- Lies between a strapped-on battery and the metal top of a quadcopter; stops the pack from sliding and keeps it off the screw heads.
- Datum: the seat's centre on the flat plate, x across, y toward the tail.
- Screw heads, 5.7 mm across and 1.65 mm high: (±24, -43) and (±24, 73).
- Strap slots start at x = ±32 and run from 10.5 to 64.5 mm either side of the centre; they must stay open.
- Plate: at least 62 mm wide within 75 mm of the centre, and 60 mm wide at 80 mm.
- Load: 36 N of battery, doubled at full throttle, plus the strap's pull.
- The plate has no spare holes for fixing it.
- -10 to 40 °C, outdoors. 1,000 a year.

Grip and softness call for rubber, and chloroprene stands weather. The underside is flat, so it takes adhesive and needs no holes in the plate. A one-sided press mould is enough.

The battery rests on two raised bars, each about 61 x 23 mm, whose tops are 3.5 mm above the plate. That leaves 1.85 mm over the screw heads. The battery presses with 72 N at full throttle. Two straps, taken as pulled to 50 N each, press with both their ends and add 4 x 50 = 200 N. The pressure is then 272 / (2 x 61 x 23) = 0.097 MPa. Rubber with a modulus of about 3 MPa gives by 0.097 / 3 x 3.5 = 0.11 mm, too little to use up that gap.

The bars stand on a 2 mm base. Two rails, 8.5 mm wide, run from it to a full length of 160 mm and give the adhesive a long hold. The seat is 62 mm wide, so 1 mm stays free beside each strap slot. Round reliefs of 7 mm clear the four screw heads. The bars' sides lean by 5° to leave the mould.

The model, in OpenSCAD:

```openscad
// Battery seat. Self-adhesive pad; the battery lies on its two bars, clear of the screw heads.

$fn = 96;
eps = 0.01;

MID_POST = [24, 58];
SEAT_Y = -15;
SEAT_HALF = 31;
RAIL_W = 8.5;
RAIL_L = 160;
RAIL_T = 2;
RAIL_END = 10.5;
BAR_L = 24;
BAR_T = 3.5;
BAR_PITCH = 35;
SCREW_RELIEF = 7;
BAR_R = 1.5;
BAR_TAPER = 5;

module rails() {
    difference() {
        union() {
            for (x = [-1, 1]) {
                translate([x * (SEAT_HALF - RAIL_W / 2), 0])
                    square([RAIL_W, RAIL_L - RAIL_END], center = true);
                for (y = [-1, 1])
                    translate([x * (SEAT_HALF - RAIL_END / 2), y * (RAIL_L - RAIL_END) / 2])
                        circle(d = RAIL_END);
            }
            square([2 * SEAT_HALF, BAR_PITCH + BAR_L], center = true);
        }
        for (x = [-1, 1], y = [-1, 1])
            translate([x * MID_POST[0], y * MID_POST[1] - SEAT_Y])
                circle(d = SCREW_RELIEF);
    }
}

// Tapered bar with rounded corners, its foot sunk into the rails by eps
module bar() {
    h = BAR_T - RAIL_T;
    hull()
        for (x = [-1, 1], y = [-1, 1])
            translate([x * ((2 * SEAT_HALF - 1) / 2 - BAR_R), y * ((BAR_L - 1) / 2 - BAR_R), -eps])
                cylinder(h = h + eps,
                         r1 = BAR_R + eps * tan(BAR_TAPER),
                         r2 = BAR_R - h * tan(BAR_TAPER));
}

union() {
    linear_extrude(RAIL_T) rails();
    for (y = [-1, 1])
        translate([0, y * BAR_PITCH / 2, RAIL_T]) bar();
}
```
